This shaft carries the 1,080 mm table of a welding positioner and a one-tonne job, which bends it with about 4 kN m at the upper bearing and turns it with 1,500 N m. Measured down from the table's seat, a gear (148 mm bore, 33 mm thick, M12 threads and 12 mm dowel holes on a 174 mm circle) has its top at 48 mm, a V-ring for a 148 mm shaft follows to 88, two taper roller bearings of 100 mm bore lie at 105 to 137 and 242 to 274, an M100 × 2 locknut at 276 to 294 and an 80 mm lip seal at 300 to 311. The table, 22 mm thick above its seat, has an 80 mm bore and eight M16 screws on a 165 mm circle, and must come off without the gear; customers' 60 mm plugs centre jobs from its face. Sixty are needed a year.

Every diameter steps down from the flange to the tail, so gear, seal and bearings all slide on from below. The spindle is turned from C45 bar, 337 mm long, with its seats, seal track and thread cut in one chucking.

At the upper bearing, 100 mm with a 30 mm bore has a section modulus of 97,400 mm³, so 4 kN m make 41 MPa. The upper seat is 100.02 mm, a tight fit. The lower is 99.98 mm, so the locknut can slide that bearing to set the pair.

The flange is 200 mm across and 48 mm thick. It has M16 threads 33 mm deep for the table. Between them, six M12 screws hold the gear, their heads sunk 13 mm, and two dowels locate it; the table therefore lifts off alone. A 79.95 mm spigot centres the table and ends flush with its face. Its 60 mm bore is 64 mm deep for the plugs.

The model, in FreeCAD:

```python
"""Spindle, tail down. z = 0 is the table's underside, 2 mm below the seat that is faced into it; TABLE_Z, BEARING_Z and LOWER_BEARING_Z are heights above the floor."""

import math
import FreeCAD as App
import Part
from FreeCAD import Vector

TABLE_Z = 982
SEAT_DEEP = 2
TABLE_T = 24
TABLE_BORE = 60
SLOTS = 8
SPIGOT_D = 80
HUB_D = 200
HUB_T = 48
HUB_BOLTS = 165
HUB_THREAD = (33, 38)
GEAR_CIRCLE, HUB_DOWELS = 174, (0, 180)  # the gear's own screws and dowels, under the table
GEAR_BORE = 148
SHOULDER_D = 120
SHOULDER_L = 11
BEARING_D = 100
BEARING_T = 32
BEARING_PITCH = 137
BEARING_Z = 855
SHIM_T, LOCKNUT_T, TAIL_D, SPINDLE_BORE, SPINDLE_L = 2, 18, 80, 30, 313
TABLE_UNDER = TABLE_Z - TABLE_T
LOWER_BEARING_Z = BEARING_Z - BEARING_PITCH - BEARING_T
CLEAR = {3: 3.4, 4: 4.5, 5: 5.5, 6: 6.6, 8: 9, 10: 11, 12: 13.5, 14: 15.5, 16: 17.5}
COUNTERBORE = {6: (11, 6.5), 10: (18, 11), 12: (20, 13), 16: (26, 17)}
DOWEL_PRESS = 11.98
DOWN = Vector(0, 0, -1)


def polar(r, angle):
    return r * math.cos(math.radians(angle)), r * math.sin(math.radians(angle))


def ring(d, count, first=0):
    """Points on a bolt circle."""
    return [polar(d / 2, first + 360 * k / count) for k in range(count)]


HUB_SCREWS = ring(HUB_BOLTS, SLOTS, 180 / SLOTS)
GEAR_SCREWS, GEAR_DOWELS = ([polar(GEAR_CIRCLE / 2, a) for a in range(0, 360, 360 // SLOTS) if (a in HUB_DOWELS) == dowel] for dowel in (False, True))


def section(points):
    """Half section of a round piece, from (radius, z) points."""
    corners = [Vector(r, 0, z) for r, z in points]
    return Part.Face(Part.makePolygon(corners + corners[:1]))


def stepped(z, steps, edge=1, bore=False):
    """(radius, z) points along a row of (diameter, end) steps that starts at z. Outer corners are chamfered by edge."""
    way, r = -1 if bore else 1, steps[0][0] / 2
    points = [(r - way * edge, z), (r, z + edge)]
    for (d, end), (onward, _) in zip(steps, steps[1:]):
        a, b = d / 2, onward / 2
        c = min(edge, abs(b - a))
        corner = [(a, end), (b - way * c, end), (b, end + c)] if way * (b - a) > 0 else [(a, end - c), (a - way * c, end), (b, end)]
        points += corner
    r, end = steps[-1][0] / 2, steps[-1][1]
    points += [(r, end - edge), (r - way * edge, end)]
    return [p for k, p in enumerate(points) if k == 0 or math.dist(p, points[k - 1]) > 1e-6]


def turned(outside, inside):
    """Half section between an outside and an inside profile."""
    return section(outside + inside[::-1])


SPINDLE_THREAD = (LOWER_BEARING_Z - SHIM_T - LOCKNUT_T - 2 - TABLE_UNDER, LOWER_BEARING_Z + 2 - TABLE_UNDER)  # M100 x 2
SPINDLE_STEPS = [(TAIL_D, SPINDLE_THREAD[0]), (BEARING_D - 0.02, BEARING_Z - BEARING_T - 4 - TABLE_UNDER), (BEARING_D + 0.02, BEARING_Z - TABLE_UNDER),  # g6 below, k6 above
                 (SHOULDER_D, BEARING_Z + SHOULDER_L - TABLE_UNDER), (GEAR_BORE - 0.05, SEAT_DEEP - HUB_T), (HUB_D, SEAT_DEEP), (SPIGOT_D - 0.05, TABLE_T)]
SPINDLE = stepped(-SPINDLE_L, SPINDLE_STEPS, 1.5), stepped(-SPINDLE_L, [(SPINDLE_BORE, -40), (TABLE_BORE, TABLE_T)], 0, True)

spindle = turned(*SPINDLE).revolve(Vector(0, 0, 0), Vector(0, 0, 1), 360)

holes = []
for x, y in HUB_SCREWS:
    seat = Vector(x, y, SEAT_DEEP)
    holes.append(Part.makeCylinder(8, HUB_THREAD[0], seat, DOWN))
    holes.append(Part.makeCylinder(7, HUB_THREAD[1], seat, DOWN))
for x, y in GEAR_SCREWS:
    seat = Vector(x, y, SEAT_DEEP)
    holes.append(Part.makeCylinder(CLEAR[12] / 2, HUB_T + 1, seat, DOWN))
    holes.append(Part.makeCylinder(COUNTERBORE[12][0] / 2, COUNTERBORE[12][1], seat, DOWN))
for x, y in GEAR_DOWELS:
    holes.append(Part.makeCylinder(DOWEL_PRESS / 2, HUB_T + 2, Vector(x, y, SEAT_DEEP + 1), DOWN))

result = spindle.cut(holes)
Part.show(result)
```
